- Hangs one corner of a flight controller under the nylon deck of a small quadcopter, through a soft grommet that keeps vibration from its sensor.
- The grommet has a 3 mm bore and 5.4 mm flanges, and is 4.8 mm long when free. It should end up squeezed by a little under a tenth, however hard the screw is tightened.
- From above, an M2 screw passes the deck's 2.3 mm hole and reaches 5 mm below the deck.
- It is held from below with a small spanner while the screw is turned.
- It stays in the grommet when the board is taken off.
- Four to a craft, 1,200 a year. The craft weighs 98 g, so it should be light.

A plain nut would squeeze the grommet as far as the screw is turned. This one has a sleeve that passes through the grommet and stops on a steel washer under the deck. The sleeve is 4.4 mm long, so a 4.8 mm grommet ends up 0.4 mm shorter, about 8%, as long as the deck bears the washer.

The sleeve is 3 mm across to fill the bore. That leaves 0.5 mm of wall round the M2 thread, and a rim only 0.35 mm wide outside the deck's 2.3 mm hole.

Without the washer, that rim would be the weak spot. It covers 2.9 mm², and nylon yields at about 45 MPa, so it would bear some 130 N, which an M2 screw reaches at about 0.05 N m. A hand on the key easily gives more, and the sleeve would then sink into the deck and squeeze the grommet further. So a steel M2 washer, 5 mm across and 0.3 mm thick, goes between the deck and the sleeve with its grommet. Even if it spreads the load to only 4 mm across, it rests on 8.4 mm² of deck, which bears some 380 N. The screw's 3.5 mm head has only 5.5 mm² and sinks in from above at about 250 N, so too hard a turn marks the deck under the head and leaves the squeeze alone. The washers are bought, so the model below is of the nut alone. Four of them add 0.15 g to the craft, and the board hangs 0.3 mm lower.

The head is a hexagon of 5 mm across flats and 1.2 mm thick. It carries the grommet's lower flange and takes the spanner. I turn the nut from hexagon bar, so the flats need no milling. Aluminium is light and strong enough for a screw that only holds a board. The thread runs right through, 5.6 mm, and the screw uses 4.7 of it, as the washer takes 0.3.

The model, in CadQuery:

```python
"""Controller nut. Sleeve nut: it stays in its grommet, and its end stops on a steel washer (M2, 5 x 0.3) under the deck, which sets the squeeze; z from the top of its hexagon."""

import math

import cadquery as cq

M2 = 2
FC_T = 1
GROMMET_TOP = 2.2
GROMMET_FOOT = 1.2
SLEEVE_D, SLEEVE_L, SLEEVE_AF, SLEEVE_HEAD = 3, GROMMET_TOP + FC_T + GROMMET_FOOT, 5, 1.2

nut = (
    cq.Workplane("XY")
    .polygon(6, SLEEVE_AF / math.cos(math.pi / 6))
    .extrude(-SLEEVE_HEAD)
    .faces(">Z")
    .workplane()
    .circle(SLEEVE_D / 2)
    .extrude(SLEEVE_L)
    .faces(">Z")
    .workplane()
    .hole(M2)
)

result = nut
```
